- A ball bearing's outer ring must slide lengthwise in an aluminium motor bracket as the shaft grows. This part gives it a seat that stays true when warm.
- Bearing: 30 x 62 x 16. Datum: its front face.
- Bracket: A380, bore 68 H6 from 0.5 to 19.5 behind the datum, then a shoulder.
- A split wave washer sits behind the outer ring: 62.8 outside, 4.5 wide, 2 high when working, pressing with 170 N. It must stay in place while the bracket is handled, before the bearing enters.
- Radial load: about 310 N from the driven machine.
- The bracket may warm by 80 K. The part must not turn or creep.
- 5,000 a year.

The seat must follow the steel bearing more than the aluminium, so the liner is turned from C45. Its outside is 68.09. Warmed by 80 K, the bracket opens 68 x 10e-6 x 80 = 0.054 more than the liner. Of the 0.09 of grip 0.036 remains, or 0.007 at the loosest fit.

Shrinking closes a thin ring unevenly. The bore therefore keeps 0.2 a side until the liner sits in its bracket, and is then finished to 62.01 H6, so the outer ring can slide.

The liner is 19.5 long: 16 for the bearing, 2 for the washer and a 1.5 lip with a 51 bore. The washer presses on that lip, so soft aluminium never wears under it. A groove of 63.2, 2.5 wide, lies just ahead of the lip. The 62.8 washer springs into it and can't fall back through the bore. Chamfers of 0.5 lead in the liner and the bearing.

CAD program (CadQuery, mm):

```python
"""Rear liner."""

import cadquery as cq

LEAD_IN = 0.5
REAR_BEARING = (30, 62, 16)
LINER_WALL, LINER_GRIP, LINER_LIP, LINER_LIP_BORE = 3, 0.09, 1.5, 51
REAR_SEAT_D = REAR_BEARING[1] + 2 * LINER_WALL
WAVE_H = 2
REAR_LINER_L, REAR_LINER_BORE = REAR_BEARING[2] + WAVE_H + LINER_LIP, REAR_BEARING[1] + 0.01  # the outer ring slides
WAVE_GROOVE_D = REAR_BEARING[1] + 1.2
WAVE_GROOVE_W = 2.5


def half_section(points):
    """Radius and height, to be revolved about z."""
    return cq.Workplane("XZ").polyline(points).close()


a, b, floor = REAR_LINER_BORE / 2, (REAR_SEAT_D + LINER_GRIP) / 2, REAR_LINER_L - LINER_LIP
liner = half_section([
    (a + LEAD_IN, 0), (b - LEAD_IN, 0), (b, LEAD_IN),
    (b, REAR_LINER_L - LEAD_IN), (b - LEAD_IN, REAR_LINER_L),
    (LINER_LIP_BORE / 2, REAR_LINER_L), (LINER_LIP_BORE / 2, floor),
    (WAVE_GROOVE_D / 2, floor), (WAVE_GROOVE_D / 2, floor - WAVE_GROOVE_W),
    (a, floor - WAVE_GROOVE_W), (a, LEAD_IN),
]).revolve(360, (0, 0, 0), (0, 1, 0))

result = liner
```
